A wheeled steel base carries a column and a long lifting arm. This member forms one long side of its deck frame. We need 600 a year.

Datum: the middle of the member's length, on its centre line.

- End rails, 40 wide and 80 high, close the frame. Their outer faces lie 525 from the datum each way. The corners must be closed and flush on top.
- Three cross beams, 40 wide and 80 high, butt against the inner face at 0 and ±252.5.
- A plate under each corner takes a floor stud, 433 from the datum and 72 inside the centre line. The stud pushes or pulls with up to 3.2 kN.
- The base is used in dusty stores and hosed down now and then.
- All joints to the neighbours are permanent.

The member is a beam between corner studs, and it has to close two corners. I use cold-formed box section in S235, 40 × 80 × 2.5, sawn to length. It matches the height of the cross beams, so they butt flush above and below.

If the whole 3.2 kN stud load bent this member alone, the moment at the middle would be 3.2 × 0.433 = 1.39 kN m. That gives about 120 MPa, half the yield, so a thicker wall isn't needed.

Both ends are mitred at 45°, with 1,050 over the long side. A square cut would leave one tube of each corner open to dust and water. The mitre closes both and gives one weld seam round the joint. There are no holes: everything is welded on, and two saw cuts make the piece.

The part in build123d (millimetres):

```python
"""Side rail."""

from math import radians, tan
from build123d import *

TROLLEY_Y = 1050
RAIL = (40, 80, 2.5)


def box_section(section, x):
    """Cold-formed hollow section, EN 10219, across X at x."""
    wide, high, wall = section
    with BuildSketch(Plane.YZ.offset(x)) as sketch:
        RectangleRounded(wide, high, 2 * wall)
        RectangleRounded(wide - 2 * wall, high - 2 * wall, wall, mode=Mode.SUBTRACT)
    return sketch.sketch


def saw_plane(x, mitre=0, bevel=0):
    return Plane((x, 0, 0), z_dir=(1, -tan(radians(mitre)), -tan(radians(bevel))))


length = TROLLEY_Y

with BuildPart() as part:
    extrude(box_section(RAIL, 0), amount=length / 2 + 1, both=True)
    split(bisect_by=saw_plane(-(length - RAIL[0]) / 2, mitre=45), keep=Keep.TOP)
    split(bisect_by=saw_plane((length - RAIL[0]) / 2, mitre=-45), keep=Keep.BOTTOM)

result = part.part
```
